On top of a floor jack's arm, a round saddle cup must turn freely on its seat and never come off. Design what holds it.

Reckon downward from the upper face of the cup's floor. The cup's floor is 3 mm thick, the seat below it 6 mm and the bracket under that 5 mm, all with a 12.2 mm hole on one axis. Above the floor, a rubber pad leaves a space 22 mm in diameter and 5.5 mm high. Underneath, the arm's top edges lie 18 mm down when the jack is lowered.

The car's weight goes straight from cup to seat. Your piece takes only sideways force as the jack rolls, up to 2.5 kN, and the jack's own weight if someone lifts it by the saddle. It gets wet. 20,000 a year, fitted by hand from above.

Sideways force is the only real load: 2,500 N on an 11.9 mm shank is 22 MPa. Plain C10C is plenty, cold headed and zinc plated, with no hardening.

The head is 18 mm wide and 3 mm thick. It covers the hole by nearly 3 mm all round and stays clear of the pad. The pin drops in from above, and a standard 12 mm circlip holds it from below. A riveted end would save the clip, but could clamp the cup so that it no longer turns.

The three floors add up to 14 mm. The groove starts at 14.7 mm, so 0.7 mm of play is left for the cup to turn and for coatings. It is 11.5 mm in diameter and 1.1 mm wide, and can be rolled. The pin goes on 2.6 mm past the start of the groove and ends at 17.3 mm, 0.7 mm above the level of the arm's top edges.

The part in CadQuery (millimetres):

```python
"""Saddle pin, drawn head down: z = 0 is the upper face of the cup's floor, and +z points down into the jack."""

import cadquery as cq

EDGE = 0.8  # twice this pin's chamfer
PLAY, UNDER, FLOAT = 0.2, 0.1, 0.5  # a punched eye over its size, a pin under it, and end play at each side
CLIPS = {8: (7.6, 0.9, 0.8, 1.5, 3.2, 1.2), 12: (11.5, 1.1, 1, 1.8, 3.3, 1.7), 22: (21, 1.3, 1.2, 2.8, 4.2, 2), 26: (24.9, 1.3, 1.2, 3.1, 4.5, 2)}
CLIP_END = 2.6  # pin beyond a circlip's seat
CARRIER_T = 5
GUARD_FLOOR = 6
SADDLE_T = 3
SADDLE_PIN_D, SADDLE_HEAD_D, SADDLE_HEAD_T = 12, 18, 3


def ring(inside, outside, start, height):
    return cq.Workplane("XY", origin=(0, 0, start)).circle(outside / 2).circle(inside / 2).extrude(height)


SADDLE_GRIP = SADDLE_T + GUARD_FLOOR + CARRIER_T + FLOAT + PLAY
d = SADDLE_PIN_D
grip = SADDLE_GRIP
head_d = SADDLE_HEAD_D
head_t = SADDLE_HEAD_T

pin = (
    cq.Workplane("XY")
    .circle(head_d / 2)
    .extrude(-head_t)
    .union(cq.Workplane("XY").circle((d - UNDER) / 2).extrude(grip + CLIP_END))
    .faces("<Z or >Z")
    .edges()
    .chamfer(EDGE / 2)
    .cut(ring(CLIPS[d][0], d + 2, grip, CLIPS[d][1]))
)

result = pin
```
